Design the road wheel of a water-driven pool cleaner. It carries the cleaner and, in two of its three places, is turned by a small pinion inside its rim.

- Datum: the shoulder of the fixed stub axle; distances run outward along the axle.
- Bearings: two, 28 outside × 12 bore × 8 wide. They, and whatever parts them, take up the stub from 0 to 19. A 26 mm washer follows at 19.3 to 21.5.
- Pinion: 10 teeth, module 1, 20°, profile shift 0.3, 12 outside. Its axis is 69 from the wheel's, and it spans 6 to 18.
- Tyre: a soft channel centred at 12. As moulded it is 169.4 inside and 20.4 between its lips, and it should be stretched 0.5 on the radius.
- The body's side wall is at −8.
- Load: 50 N on the tyre; 0.08 N m at the stalled pinion; 30 rpm.
- Runs flooded in chlorinated water with sand.
- 300,000 a year.

The centre distance fixes the gear: 2 × 69 + 10 = 148 internal teeth. I mould them in one piece with the rim, in acetal, which runs on a steel pinion with only water between them. At stall the tooth force is 0.08 / 0.005 = 16 N. Over 6.5 of shared width and a 1.15 tooth that is about 2 MPa in shear.

The rim is 170.4 across and 21 wide, so the tyre is stretched 0.5 on the radius and its lips pinch 0.3 on each side. A 3 mm web closes the outer face, 1.5 clear of the pinion's end. Teeth, ribs and inner bearing seat open inward, so one core forms them.

The hub has a seat from each side of a 3 mm shoulder, slightly tighter toward it. Twelve ribs, 2 thick, stiffen the web. They stop near radius 60, because the pinion sweeps in to 63. The outer face carries six swirl recesses, 1 deep.

CAD program (CadQuery, mm):

```python
"""Wheel. The axis is z, which points outward, with the outer face on z = 0; the stub's shoulder, the brief's datum, is at z = -22.5. A gap of the ring gear lies on +x."""

import math
import cadquery as cq

CORE_LEAN = 0.011  # 0.6 degrees, on long cores
TYRE_D = 175
TYRE_W = 26
TREAD = 2.3
TYRE_LIP = 2.5
FACE_Y = 115.5  # the wheel's outer face, from the middle of the cleaner; HUB_Y is the stub's shoulder, from there too
RIM_W, WEB, WHEEL_WALL = TYRE_W - 2 * TYRE_LIP, 3, 2.4
RIM_R = TYRE_D / 2 - TREAD
RIBS, RIB_R, RIB_T = 12, 60, 2
MODULE = 1
RING_TEETH = 148
SHIFT = 0.3
TOOTH_W = 8
RING_BACKLASH = 0.2
WHEEL_BEARING = (12, 28, 8)  # 6001: bore, outside, width
HUB_D, HUB_Y, HUB_SHOULDER = 33, 93, 3
HUB_LIP = 1
SEAT_END = HUB_Y + 2 * WHEEL_BEARING[2] + HUB_SHOULDER
SWIRL_DEPTH = 1
WHEEL_SWIRL = ([(44, 44), (54, 31), (62, 13), (63, -5), (58, -16), (46, -20), (31, -16), (21, -9), (21, -4), (28, 2), (37, 13), (42, 28)],
               [(9, 60), (23, 58), (35, 51), (39, 41), (36, 28), (28, 21), (21, 25), (16, 42)])


def polar(radius, angle):
    return (radius * math.cos(math.radians(angle)), radius * math.sin(math.radians(angle)))


def level(z):
    return cq.Workplane("XY").workplane(offset=z)


def turned(points):
    """The profile (radius, height) revolved about z."""
    return cq.Workplane("XZ").polyline(points).close().revolve(360, (0, 0, 0), (0, 1, 0))


def around(solid, count):
    return [solid.rotate((0, 0, 0), (0, 0, 1), 360 * k / count) for k in range(count)]


def hub():
    r, z0, z1 = HUB_D / 2 + 0.2, -1, HUB_Y - HUB_LIP - FACE_Y
    return turned([(0, z0), (r, z0), (r - CORE_LEAN * (z0 - z1), z1), (0, z1)])


def hub_bore():
    """A seat for a 6001 bearing on each side of a shoulder, tighter toward it. The washer keeps both on the stub, and they keep the shoulder between them."""
    r, w, z0, z1 = WHEEL_BEARING[1] / 2, WHEEL_BEARING[2], HUB_Y - FACE_Y, SEAT_END - FACE_Y
    inner = [(r + 0.4, z0 - HUB_LIP), (r, z0), (r - w * CORE_LEAN, z0 + w), (r - 1.2, z0 + w)]
    outer = [(r - 1.2, z1 - w), (r - w * CORE_LEAN, z1 - w), (r, z1), (r + 0.2, z1 + 1), (r + 0.3, -0.6), (r + 0.9, 0)]
    return turned([(0, z0 - HUB_LIP), *inner, *outer, (0, 0)])


def rib(reach, height):
    start = HUB_D / 2 - 1
    blade = level(1 - WEB).moveTo((start + reach) / 2, 0).rect(reach - start, RIB_T).extrude(-height - 1, taper=0.7)
    slope = (
        cq.Workplane("XZ")
        .polyline([(HUB_D / 2, -WEB - height), (reach, -WEB - 1), (reach + 1, -30), (0, -30), (0, -WEB - height)][:-1])
        .close()
        .extrude(5, both=True)
    )
    return blade.cut(slope)


pitch_r, slope = MODULE * RING_TEETH / 2, math.tan(math.radians(20))
tip_r, root_r = pitch_r - (0.8 - SHIFT) * MODULE, pitch_r + (1.15 + SHIFT) * MODULE
gap = MODULE * (math.pi / 4 + SHIFT * slope) + RING_BACKLASH / 2  # half of it, on the pitch circle
flank = [(r, math.degrees((gap - (r - pitch_r) * slope) / r)) for r in (tip_r, root_r)]
lean = (RIM_W - WEB) * CORE_LEAN
wheel = turned([(0, 0), (RIM_R, 0), (RIM_R - lean, -RIM_W), (RIM_R - WHEEL_WALL + lean, -RIM_W), (RIM_R - WHEEL_WALL, -WEB), (root_r + 2.2, -WEB), (root_r + 2.2 - lean, -RIM_W),
                (root_r + 0.35, -RIM_W), (root_r + 0.2, -WEB - TOOTH_W), (tip_r - 1, -WEB - TOOTH_W), (tip_r - 1, -WEB), (0, -WEB)])
teeth = [polar(r, 360 * k / RING_TEETH + side * half) for k in range(RING_TEETH) for side, half_flank in ((-1, flank), (1, flank[::-1])) for r, half in half_flank]
wheel = wheel.cut(level(-WEB).polyline(teeth).close().extrude(-TOOTH_W - 1))

wheel = wheel.union(hub())
for one in around(rib(RIB_R, 16), RIBS):
    wheel = wheel.union(one)

wheel = wheel.cut(hub_bore())
for petal in WHEEL_SWIRL:
    pocket = level(-SWIRL_DEPTH).spline([petal[0], *petal[:0:-1], petal[0]], makeWire=True).extrude(2)
    for one in around(pocket, 3):
        wheel = wheel.cut(one)

result = wheel
```
